- Needed: 50 a year, for an indoor FPV quadcopter that crashes often.
- Job: hold the camera and video antenna above the circuit boards, and protect the camera.
- Datum: craft centre, top of the board grommets at z = 0, nose to -y.
- Four M2 screws rise on the x and y axes, 18.03 from centre, to z = 4.2. Their nuts are 4 across flats and 2.2 high, and clamp this part down.
- Board parts below reach z = 0.8 in two places: a socket within x -13.3 to -5.8 and y 3.7 to 11.2, and the antenna's plug on its socket at (5.2, 13.2). The others stay below z = 0.
- Camera: lens 9.5 in diameter and 6 long, then an 8 mm barrel. The body, 14 × 11 × 3, starts 9.9 behind the lens face. It looks forward, 35° up, and its ribbon leaves from the side.
- Antenna: rubber root 3.4 in diameter and 3.8 long, under a 4.3 shoulder. Its lead ends in a plug 2.6 across and 2 high, which must pass through first.
- Knocks: 20 N from above, the side or the front, about 19 up.

Thin curved bars in several directions suit PA12 powder printing, which needs no supports.

Two 3 mm roll bars run from side straps up over the camera and down to the rear foot. If their four legs share a side knock as cantilevers, each sees 20 × 19/4 ÷ 2.65 mm³ = 36 MPa, against about 48 MPa for PA12. At 2.5 mm it would be 62 MPa.

The lens sits in a split collar with a 9.55 mm bore. A 1.4 mm screw draws its lugs together, and the far lug is 3 mm long to hold the thread. The lens centre is 18.4 mm up, which keeps the camera body about 6.5 mm clear of the feet's plane. The lens rim stands about 1 mm above the bars, at z = 22.1, so they don't protect it when the craft lands inverted. The collar does: its front is flush with the lens face, which puts its top at about z = 23.2, 1 mm above the lens rim, and it takes the blow. With its front 2.2 mm further back it would reach only 22.0, and the rim would strike first.

The antenna tube's 2.9 mm bore grips the 3.4 mm root. A 3 × 2.4 mm passage through it lets the plug by, and the antenna's shoulder covers it.

The model, in FreeCAD:

```python
"""Canopy."""

import math
import FreeCAD as App
import Part
from FreeCAD import Vector

STACK_PITCH = 25.5  # whoop board pattern, M2, turned so that a corner points forward
STACK_R = STACK_PITCH / math.sqrt(2)
M2_CLEAR = 2.4
NUT_AF = 4
NUT_H = 1.6
CAMERA_TILT, LENS_Y, LENS_Z = 35, -13.1, 18.4
LENS_D = 9.5
CAMERA_BACK = 9.9
LENS_PLAY, LENS_LEAD_IN = 0.05, 0.4  # in the collar's bore, which springs open if it is printed small, and at its rear mouth
CAMERA_T = 3
FOOT_D, FOOT_T, ARM_W, ARM_T, TONGUE_W = 5, 1.2, 3.4, 2, 4.2
FACE_DEPTH, FACE_R, FACE_T = 5.4, 17, 2
FACE_EDGE = [(4.8, 5.2), (5.9, 2.2), (7, -2), (8, -5.6), (9.3, -8.8), (10.7, -10.8)]  # across, and up from the lens
FACE_HEM = [(10, -11.9), (8, -11.9), (5.6, -11.7), (3.4, -11.3), (2.1, -12)]
FACE_WINDOW = [(5.6, -4.6), (4.9, -7.2), (1.5, -10.1)]
FACE_VENTS = [[(5.7, -8.4), (7.5, -8.4), (6.5, -6.1)], [(5.7, -10.2), (7.1, -9.5), (8.7, -10.3), (7.2, -10.9)]]
COLLAR_D, COLLAR_ROOT_D, COLLAR_FRONT, COLLAR_SLIT = 12.4, 13.6, 0, 1.3  # the front is flush with the lens face, to shield its rim; the slit closes the bore by 0.3
COLLAR_BACK = FACE_DEPTH + FACE_T + 0.4
LUG_T, LUG_DROP, LUG_D, LUG_DEPTH = 1.2, 7.9, 2.8, 3.7
LUG_THREAD_L = 3  # the far lug is longer, to hold the screw's thread in nylon
CLAMP_PILOT_D = 1.1
CLAMP_CLEAR_D = 1.6
RAIL_D, WEB_T = 3, 1.6
RAIL = [(14.2, -4.8, 0.9), (11, -9.1, 2.2), (8.9, -10.4, 5.8), (7, -8.5, 11.4), (5.6, -5.7, 15.6), (4.6, -3.3, 18.7), (3.9, 1.6, 19.1), (3.6, 5.4, 16.7), (3.1, 8.9, 11.8), (2.4, 11.8, 6), (1.8, 13.6, 1)]
WEB = [(7.9, 13), (13.2, 1.6), (12, 3), (6.7, 7.3)]
STUB_AT, STUB_RISE, STUB_BORE, STUB_TUBE_D, STUB_TUBE_L = (0, 7.8, 11.8), 29, 2.9, 5.6, 3.8
STUB_PASSAGE = (3, 2.4, 0.3)  # width, height and corner radius of the way for the antenna's U.FL plug through the tube
FIN_T = 2


def polar(r, degrees):
    return r * math.cos(math.radians(degrees)), r * math.sin(math.radians(degrees))


def both_sides(points):
    """A half outline, given down its right side, closed by its mirror image."""
    return [*points, *[(-x, y) for x, y in reversed(points)]]


def spline(points):
    """A smooth edge through the points."""
    curve = Part.BSplineCurve()
    curve.interpolate([Vector(*p) for p in points])
    return curve.toShape()


def prism(points, z, height):
    """An upright prism on a polygon at height z."""
    corners = [Vector(x, y, z) for x, y in points]
    return Part.Face(Part.makePolygon(corners + corners[:1])).extrude(Vector(0, 0, height))


def slot(start, end, width, z, height):
    """An upright block with round ends, centred on start and end."""
    along = (end - start).normalize() * (width / 2)
    side = Vector(-along.y, along.x, 0)
    wire = Part.Wire([
        Part.LineSegment(start - side, end - side).toShape(),
        Part.Arc(end - side, end + along, end + side).toShape(),
        Part.LineSegment(end + side, start + side).toShape(),
        Part.Arc(start + side, start - along, start - side).toShape(),
    ])
    wire.translate(Vector(0, 0, z))
    return Part.Face(wire).extrude(Vector(0, 0, height))


def block(width, depth, height, y=0, z=0):
    """A box that stands on z, centred on x = 0 and on y."""
    return Part.makeBox(width, depth, height, Vector(-width / 2, y - depth / 2, z))


def round_uprights(solid, radius):
    return solid.makeFillet(radius, [e for e in solid.Edges if e.BoundBox.ZLength > 0.1])


LENS_PLANE = App.Placement(Vector(0, LENS_Y, LENS_Z), App.Rotation(Vector(1, 0, 0), 90 - CAMERA_TILT))
STUB_PLANE = App.Placement(Vector(*STUB_AT), App.Rotation(Vector(1, 0, 0), STUB_RISE - 90))
SIDE_PLANE = App.Placement(Vector(0, 0, 0), App.Rotation(Vector(0, 1, 0), Vector(0, 0, 1), Vector(1, 0, 0)))
CLAMP_PLANE = App.Placement(LENS_PLANE.multVec(Vector(COLLAR_SLIT / 2 + LUG_T, -LUG_DROP, -LUG_DEPTH)), SIDE_PLANE.Rotation)
CLAMP_SPAN = LUG_T + COLLAR_SLIT + LUG_THREAD_L
NUT_FLAT = NUT_AF / 2 + 0.15 - STACK_R


def canopy_face():
    """The curved shield under the lens."""
    start, end = Vector(*FACE_EDGE[-1]), Vector(*FACE_HEM[0])
    chord = end - start
    sagitta = 0.8 - math.sqrt(0.8**2 - (chord.Length / 2) ** 2)
    middle = (start + end) * 0.5 + Vector(-chord.y, chord.x, 0).normalize() * sagitta
    right = [spline(FACE_EDGE), Part.Arc(start, middle, end).toShape(), spline(FACE_HEM)]
    left = [e.mirror(Vector(0, 0, 0), Vector(1, 0, 0)) for e in reversed(right)]
    top, bottom = [Part.makeLine(Vector(-x, y, 0), Vector(x, y, 0)) for x, y in (FACE_EDGE[0], FACE_HEM[-1])]
    outline = Part.Wire([*right, bottom, *left, top])
    shield = Part.Face(outline).extrude(Vector(0, 0, -FACE_R))
    base = Vector(0, -FACE_R, -FACE_DEPTH - FACE_R)
    curve = Part.makeCylinder(FACE_R, 2 * FACE_R, base, Vector(0, 1, 0))
    curve = curve.cut(Part.makeCylinder(FACE_R - FACE_T, 2 * FACE_R, base, Vector(0, 1, 0)))
    return shield.common(curve).transformed(LENS_PLANE.toMatrix())


def canopy_rail():
    """The right roll bar: from the side strap up the shield's edge, over the camera and down to the rear foot, with a pierced web behind."""
    path = spline(RAIL)
    circle = Part.Circle(Vector(*RAIL[0]), path.tangentAt(path.FirstParameter), RAIL_D / 2)
    section = Part.Wire([circle.toShape(0, math.pi), circle.toShape(math.pi, 2 * math.pi)])
    rail = Part.Wire([path]).makePipeShell([section], True, False)
    rail = rail.cut(block(4 * STACK_R, 4 * STACK_R, RAIL_D, z=-RAIL_D))
    along = Vector(*RAIL[-1][:2]) - Vector(*RAIL[-3][:2])
    web = prism([(y * along.Length / along.y, z) for y, z in reversed(WEB)], -WEB_T / 2, WEB_T)
    web = web.makeFillet(0.8, [min(web.Edges, key=lambda e: e.CenterOfMass.x)])
    centre, reach = Vector(9.1, 7.9, 0), Vector(*polar((2.4 - 1.3) / 2, -50))
    web = web.cut(slot(centre - reach, centre + reach, 1.3, -WEB_T, 2 * WEB_T))
    web_plane = App.Placement(
        Vector(RAIL[-3][0] - RAIL[-3][1] * along.x / along.y - 0.1, 0, 0),
        App.Rotation(along, Vector(0, 0, 1), along.cross(Vector(0, 0, 1))),
    )
    return rail.fuse(web.transformed(web_plane.toMatrix())).removeSplitter()


def canopy_arm():
    """The flat strap from the right foot to the roll bar."""
    arm = slot(Vector(RAIL[0][0] - 1.2, RAIL[0][1] - 1.6, 0), Vector(STACK_R, 0, 0), ARM_W, 0, ARM_T)
    return arm.makeFillet(0.6, [e for e in arm.Edges if e.CenterOfMass.z > ARM_T - 0.01])


shield, rail, arm = canopy_face(), canopy_rail(), canopy_arm()
bore = (LENS_D + LENS_PLAY) / 2

collar = Part.makeCone(COLLAR_ROOT_D / 2, COLLAR_D / 2, COLLAR_BACK - COLLAR_FRONT, Vector(0, 0, -COLLAR_BACK))
collar = collar.makeFillet(0.7, [e for e in collar.Edges if isinstance(e.Curve, Part.Circle)])
collar = collar.transformed(LENS_PLANE.toMatrix())
# the two lugs that the clamp screw draws together
lugs = slot(Vector(0, 0, 0), Vector(*polar(2, 90 - CAMERA_TILT)), LUG_D, -CLAMP_SPAN, CLAMP_SPAN)
collar = collar.fuse(lugs.transformed(CLAMP_PLANE.toMatrix())).removeSplitter()
slit = block(COLLAR_SLIT, 2 * LUG_DROP, 2 * FACE_R, y=-LUG_DROP, z=-FACE_R)
collar = collar.cut(slit.transformed(LENS_PLANE.toMatrix()))

side = rail.fuse(arm).removeSplitter()
canopy = side.multiFuse([side.mirror(Vector(0, 0, 0), Vector(1, 0, 0)), shield]).removeSplitter()

windows = [both_sides(FACE_WINDOW)]
for vent in FACE_VENTS:
    windows += [vent, [(-x, y) for x, y in reversed(vent)]]
for window in windows:
    opening = round_uprights(prism(window, -CAMERA_BACK - CAMERA_T, CAMERA_BACK + CAMERA_T), 0.35)
    canopy = canopy.cut(opening.transformed(LENS_PLANE.toMatrix()))

feet = [polar(STACK_R, angle) for angle in (0, 90, 180, 270)]
parts = [collar]
parts += [Part.makeCylinder(FOOT_D / 2, FOOT_T, Vector(x, y, 0)) for x, y in feet]
parts += [block(TONGUE_W, FOOT_D - 0.2, FOOT_T, y) for y in (1.8 - STACK_R, STACK_R - 3)]
parts.append(block(FIN_T, 3.4, FOOT_T, STACK_R + 3.2))

# heel that ties the roll bars to the rear foot
parts.append(round_uprights(block(TONGUE_W + 0.8, 3.2, ARM_T, STACK_R - 3.2), 0.8))

# tongue from the front foot to the shield; its face keeps the nut from turning
tongue = prism(
    [(NUT_FLAT, 0), (-13.83, 0), (-13.83, 5.6), (-14.9, 6.6), (-15.55, 5.7), (NUT_FLAT, FOOT_T + NUT_H + 0.4)],
    0.05 - TONGUE_W / 2,
    TONGUE_W - 0.1,
)
parts.append(tongue.transformed(SIDE_PLANE.toMatrix()))

# pierced tail fin, a tie point for an antenna
centre, reach = Vector(25.2, 1.6, 0), Vector(*polar((7.4 - 3.6) / 2, 12))
fin = slot(centre - reach, centre + reach, 3.6, -FIN_T / 2, FIN_T)
for x, y in [(24, 1.5), (26.8, 2)]:
    fin = fin.cut(Part.makeCylinder(0.65, 2 * FIN_T, Vector(x, y, -FIN_T)))
fin = fin.transformed(SIDE_PLANE.toMatrix())
parts.append(fin.common(Part.makeBox(2 * FIN_T, 4 * STACK_R, 2 * LENS_Z, Vector(-FIN_T, 0, 0))))

parts.append(Part.makeCylinder(STUB_TUBE_D / 2, STUB_TUBE_L).transformed(STUB_PLANE.toMatrix()))
canopy = canopy.multiFuse(parts).removeSplitter()

width, height, radius = STUB_PASSAGE
cuts = [
    Part.makeCylinder(STUB_BORE / 2, 3 * STUB_TUBE_L, Vector(0, 0, -1.5 * STUB_TUBE_L)).transformed(STUB_PLANE.toMatrix()),
    round_uprights(block(width, height, 3 * STUB_TUBE_L, z=-1.5 * STUB_TUBE_L), radius).transformed(STUB_PLANE.toMatrix()),
    Part.makeCylinder(bore, CAMERA_BACK, Vector(0, 0, -CAMERA_BACK)).transformed(LENS_PLANE.toMatrix()),
    Part.makeCone(
        bore - 0.02 + 1.5 * LENS_LEAD_IN, bore - 0.02, 1.5 * LENS_LEAD_IN, Vector(0, 0, -COLLAR_BACK - 0.5 * LENS_LEAD_IN)
    ).transformed(LENS_PLANE.toMatrix()),
    Part.makeCylinder(CLAMP_CLEAR_D / 2, LUG_T + COLLAR_SLIT / 2, CLAMP_PLANE.Base, Vector(-1, 0, 0)),
    Part.makeCylinder(CLAMP_PILOT_D / 2, CLAMP_SPAN, CLAMP_PLANE.Base, Vector(-1, 0, 0)),
]
cuts += [Part.makeCylinder(FOOT_D / 2 + 0.2, ARM_T, Vector(x, y, FOOT_T)) for x, y in feet[:3]]  # seats for the nuts
cuts += [Part.makeCylinder(M2_CLEAR / 2, FOOT_T, Vector(x, y, 0)) for x, y in feet]
for tool in cuts:
    canopy = canopy.cut(tool)

result = canopy.removeSplitter()
Part.show(result)
```
